Design the soft seat of a quarter-turn butterfly valve for 25% glycol at up to 66 °C, rated at 10 bar from either side. Two body halves meet on the valve's middle plane and form a pocket 84.1 mm across that reaches 12.5 mm to each side; the pipe bore is 70.1 mm. Each end wall of the pocket has a groove from 75.1 to 81.1 mm diameter, 2 mm deep. The disc's rim is 71.3 mm across, and its two 18 mm stems pass out through the seat on the middle plane. The seat must seal the rim, the stems and the joint between the halves, and stay put with the disc open. The yearly need is 400.

Three seals in one ring call for rubber: EPDM, which suits glycol at this temperature, compression moulded.

The bore equals the pipe's 70.1 mm, so the disc's rim presses in 0.6 mm. On a 7 mm thick ring that is 9%. The stem holes are 16.8 mm and grip the 18 mm stems by 0.6 mm all round.

A rib on each side enters the body's groove. It is 3 mm high in a 2 mm groove, so closing the halves squeezes it by 1 mm, which seals their joint and anchors the ring. Rubber needs somewhere to go: the tapered rib has a section of 7.5 mm² and the groove 6. The outer corners are therefore cut back by 1.5 × 2 mm, which gives the missing 1.5 mm².

CAD program (FreeCAD, mm):

```python
"""Seat 76. Its ribs key it into both halves and seal their joint. Its outer corners are cut back, so that the squeezed rubber has somewhere to go."""

import FreeCAD as App
import Part
from FreeCAD import Vector

TUBE_OD = 76.1
TUBE_WALL = 3
SEAT_T = 7
POCKET = 12.5
SEAT_RELIEF = 2
STEM_GRIP = 0.6
KEY_AT = 2.5
KEY_W = 3
KEY_H = 3
KEY_TAPER = 0.5
STEM_D = 18

bore = TUBE_OD / 2 - TUBE_WALL  # inside radius of the tube
inner = bore + KEY_AT
outer = inner + KEY_W
tip = POCKET + KEY_H

side = [
    (bore, POCKET),
    (inner, POCKET),
    (inner + KEY_TAPER, tip),
    (outer - KEY_TAPER, tip),
    (outer, POCKET),
    (bore + SEAT_T, POCKET - SEAT_RELIEF),
]
points = [Vector(r, 0, z) for r, z in [*side, *[(r, -z) for r, z in reversed(side)]]]
profile = Part.Face(Part.makePolygon([*points, points[0]]))
seat = profile.revolve(Vector(0, 0, 0), Vector(0, 0, 1), 360)
stem = Part.makeCylinder(
    STEM_D / 2 - STEM_GRIP, 2 * TUBE_OD, Vector(-TUBE_OD, 0, 0), Vector(1, 0, 0)
)

result = seat.cut(stem)
Part.show(result)
```
